A robot's wheel arm is held on its root pin by a hand-turned part, which is backed off 4.5 mm when the ride height is changed. The pin ends in an M12 × 1 thread that reaches 8.7 mm past the part's seat, a steel washer 24 mm across. In the pin's end is an M5 thread, 12 mm deep, for a countersunk M5 × 20 lock screw. On the wheel side a stone guard curves round the pin's axis at 20.5 mm radius. Dragging the robot out by a snagged wheel pulls on the part with up to 880 N. Users wear gloves, and grit flies off the tyre beside it. Yearly need: 160, at four per robot.

A knurled or lobed rim would give stones something to turn, so the rim is smooth and the grip is in the face: two pockets, 8 mm deep, leave a 14 mm bar for finger and thumb.

The knob is turned from 6061 bar, 40 mm across, which clears the guard by 0.5 mm; the pockets are milled and it is anodised orange. Its M12 × 1 thread is 10 mm deep and takes all 8.7 mm of the pin. At 880 N the thread is stressed to only about 5 MPa.

The height of 18 mm suits the M5 × 20 screw: with its head flush, it enters the pin by 10.7 mm. The knob climbs 1 mm a turn and the screw 0.8 mm, so they jam even if they turn together.

CAD program (build123d, mm):

```python
"""Arm knob. Its rim is smooth; it is turned by the bar between two finger pockets."""

from build123d import *

PITCH = {3: 0.5, 4: 0.7, 5: 0.8, 6: 1, 8: 1.25}
CLEAR = {3: 3.4, 4: 4.5, 5: 5.5}
SUNK_D = {3: 6.72, 4: 8.96, 5: 11.2}
PIN_THREAD = 12
PIN_PITCH = 1
KNOB_D = 40
KNOB_H = 18
KNOB_BAR = 14
KNOB_RIM = 2
KNOB_POCKET = 8
PIN_THREAD_L = 9
LOCK_SCREW = (5, 20)


def on(at, normal=(0, 0, 1), x=None):
    """A place on a face: z points out of it."""
    return Location(Plane(at, x_dir=x, z_dir=normal))


HIGH = (Align.CENTER, Align.CENTER, Align.MAX)


def drill(places, d, depth):
    with Locations(*places):
        Cylinder(d / 2, depth, align=HIGH, mode=Mode.SUBTRACT)


def tap(places, d, depth, pitch=None):
    """A blind thread, drilled three pitches deeper."""
    pitch = pitch or PITCH[d]
    drill(places, round(d - pitch, 1), depth + 3 * pitch)
    drill(places, d, depth)


def countersink(places, d, depth):
    drill(places, CLEAR[d], depth)
    with Locations(*places):
        Cone(d / 2, SUNK_D[d] / 2, (SUNK_D[d] - d) / 2, align=HIGH, mode=Mode.SUBTRACT)


def turned(start, outside, inside=(), edge=0.4):
    """Half the section of a round piece along z from start: steps of (diameter, end), with the outer corners chamfered."""
    def line(steps):
        ends = [start] + [end for _, end in steps]
        return [point for (d, end), begin in zip(steps, ends) for point in ((d / 2, begin), (d / 2, end))]

    points, cut = [Vector(p) for p in line(outside) + line(inside or [(0, outside[-1][1])])[::-1]], []
    for before, corner, after in zip(points[-1:] + points, points, points[1:] + points[:1]):
        a, b = before - corner, after - corner
        if edge and corner.X > 0 and b.cross(a).Z > 0 and min(a.length, b.length) >= 3 * edge:
            cut += [corner + a.normalized() * edge, corner + b.normalized() * edge]
        else:
            cut.append(corner)
    with BuildSketch(Plane.XZ) as section:
        Polygon(*cut, align=None)
    return section.sketch


with BuildPart() as knob:
    revolve(turned(0, [(KNOB_D, KNOB_H)], edge=0.6), Axis.Z)
    tap([on((0, 0, 0), (0, 0, -1))], PIN_THREAD, PIN_THREAD_L + 1, PIN_PITCH)
    countersink([Pos(0, 0, KNOB_H)], LOCK_SCREW[0], KNOB_H)
    with BuildSketch(Plane.XY.offset(KNOB_H)) as pockets:
        Circle(KNOB_D / 2 - KNOB_RIM)
        Rectangle(KNOB_D, KNOB_BAR, mode=Mode.SUBTRACT)
        fillet(pockets.vertices(), 3)
    extrude(amount=-KNOB_POCKET, mode=Mode.SUBTRACT)

result = knob.part
```
